A diesel engine under a hood draws 48 litres of air a second through ten slots in an upright hood wall, and must get none of the hot air of the engine bay. Design the wall of the chamber behind those slots: they span 176 mm and lie 13 to 65 mm below the hood's top sheet, which closes the chamber above, while a separate sheet with a 6 mm drain hole will close it below. A 65 mm tube for the hose leaves rearward on the slots' centre line, 46 mm under the top sheet, and a stiffening rail stands 105 mm to one side of that line. Rain comes in with the air. Yearly need: 30.

Two sides and a back are all that is missing, so a single strip of 2 mm S355, laser-cut and folded twice into a U, is enough. Its open edges are welded to the slotted wall and the hood's top.

It is 198 mm wide, which takes in all the slots and leaves 6 mm to the rail. Air from the outer slots has to run sideways to the tube. The clear depth of 78 mm and the height of 88 mm give each half about 6,860 mm², so 24 l/s flow at only 3.5 m/s.

The height also puts the lower edge 23 mm below the slots, where rain can collect under the air stream. The tube's underside is only 9.5 mm above that edge, so the rain must leave by the drain hole before it stands that deep. An open 6 mm hole doesn't ensure that, and it lets in hot air from the bay, which the brief forbids. The ten slots, 14 mm wide with round ends, have 6,860 mm², so 48 l/s enter at 7 m/s and take about 80 Pa of suction, or 8 mm of water. Until the rain stands that deep, the hole draws air up instead of draining. The sheet below must change: it needs a 12 mm hole and under it a drain hose 100 mm long, with a rubber duckbill valve at its lower end. The valve shuts out the bay's air, and the water column in the hose overcomes the suction. The back has one hole of 65.3 mm, in which the tube is welded.

The model, in build123d:

```python
"""Intake box, in the machine's coordinates: x runs rearward and z up.

The back of the slotted wall, the riser, is at x = 1132, the slots' centre line at y = 135 and the underside of the hood's top sheet at z = 1166.
"""

import math
from build123d import *

WELD_GAP = 0.3  # on the diameter of a boss or bar in its cut hole
SKIN_T = 4
HOOD_Z = 1166
RISER_X = 1130
INTAKE_Y = 135
INTAKE_Z = 1120
INTAKE_BOX, INTAKE_T, INTAKE_D = (80, 198, 88), 2, 65


def outline(points):
    """A face through corners (x, y), rounded corners (x, y, r) and eyes."""
    if sum(a[0] * b[1] - b[0] * a[1] for a, b in zip(points, points[1:] + points[:1])) < 0:
        points = points[::-1]
    spots, wraps = [Vector(*p[:2]) for p in points], [p[2] if len(p) == 4 else 0 for p in points]
    ways, corners = [], []
    for k, a in enumerate(spots):
        n = (k + 1) % len(spots)
        run = spots[n] - a
        ways.append(run.normalized().rotate(Axis.Z, -math.degrees(math.asin((wraps[n] - wraps[k]) / run.length))))
    for k, p in enumerate(points):
        a, b, r = ways[k - 1], ways[k], p[2] if len(p) > 2 else 0
        turn = math.atan2(a.cross(b).Z, a.dot(b))
        turn += 2 * math.pi * (wraps[k] and turn < 0)
        out = Vector(a.Y, -a.X) * math.copysign(r, turn)
        centre = spots[k] if wraps[k] else spots[k] - a * r * abs(math.tan(turn / 2)) - out
        corners.append([centre + out.rotate(Axis.Z, math.degrees(turn) * f) for f in (0, 0.5, 1)])
    edges = []
    for c, following in zip(corners, corners[1:] + corners[:1]):
        if (c[0] - c[2]).length > 1e-6:
            edges.append(Edge.make_three_point_arc(*c))
        if (c[2] - following[0]).length > 1e-6:
            edges.append(Edge.make_line(c[2], following[0]))
    return Face(Wire(edges))


def strip(points, t, r=None):
    """The section of a folded sheet: t thick about a middle line, with the inside radius r, or the point's own, at each fold."""
    spots = [Vector(*p[:2]) for p in points]
    ways = [(b - a).normalized() for a, b in zip(spots, spots[1:])]
    left, right = [], []
    for p, spot, a, b in zip(points, spots, ways[:1] + ways, ways + ways[-1:]):
        step, turn = Vector(-a.Y - b.Y, a.X + b.X) * (t / 2 / (1 + a.dot(b))), a.cross(b).Z
        inside = p[2] if len(p) > 2 else r or t * (2 if t < 6 else 2.5 if t < 12 else 3)
        for side, sign in ((left, 1), (right, -1)):
            side.append((*tuple(spot + step * sign)[:2], (abs(turn) > 1e-9) * (inside + t * (turn * sign < 0))))
    return outline(right + left[::-1])


def plate(face, t, on=Plane.XY, mode=Mode.ADD):
    """Extrudes a face t thick, evenly about a plane."""
    extrude(on.offset(-t / 2) * (outline(face) if isinstance(face, list) else face), t, dir=on.z_dir, mode=mode)


def holes(d, points, on=Plane.XY, depth=100):
    with Locations(*[on.location * Pos(*p) for p in points]):
        Cylinder(d / 2, depth, mode=Mode.SUBTRACT)


# Behind the riser's slots; it shuts the warm air of the bay out of the engine's intake
(deep, wide, high), x = INTAKE_BOX, RISER_X + SKIN_T / 2
a, b, back = INTAKE_Y - (wide - INTAKE_T) / 2, INTAKE_Y + (wide - INTAKE_T) / 2, x + deep - INTAKE_T / 2
with BuildPart() as piece:
    plate(strip([(x, a), (back, a), (back, b), (x, b)], INTAKE_T), high, Plane.XY.offset(HOOD_Z - high / 2))
    holes(INTAKE_D + WELD_GAP, [(INTAKE_Y, INTAKE_Z)], Plane.YZ.offset(back), 20)

result = piece.part
```
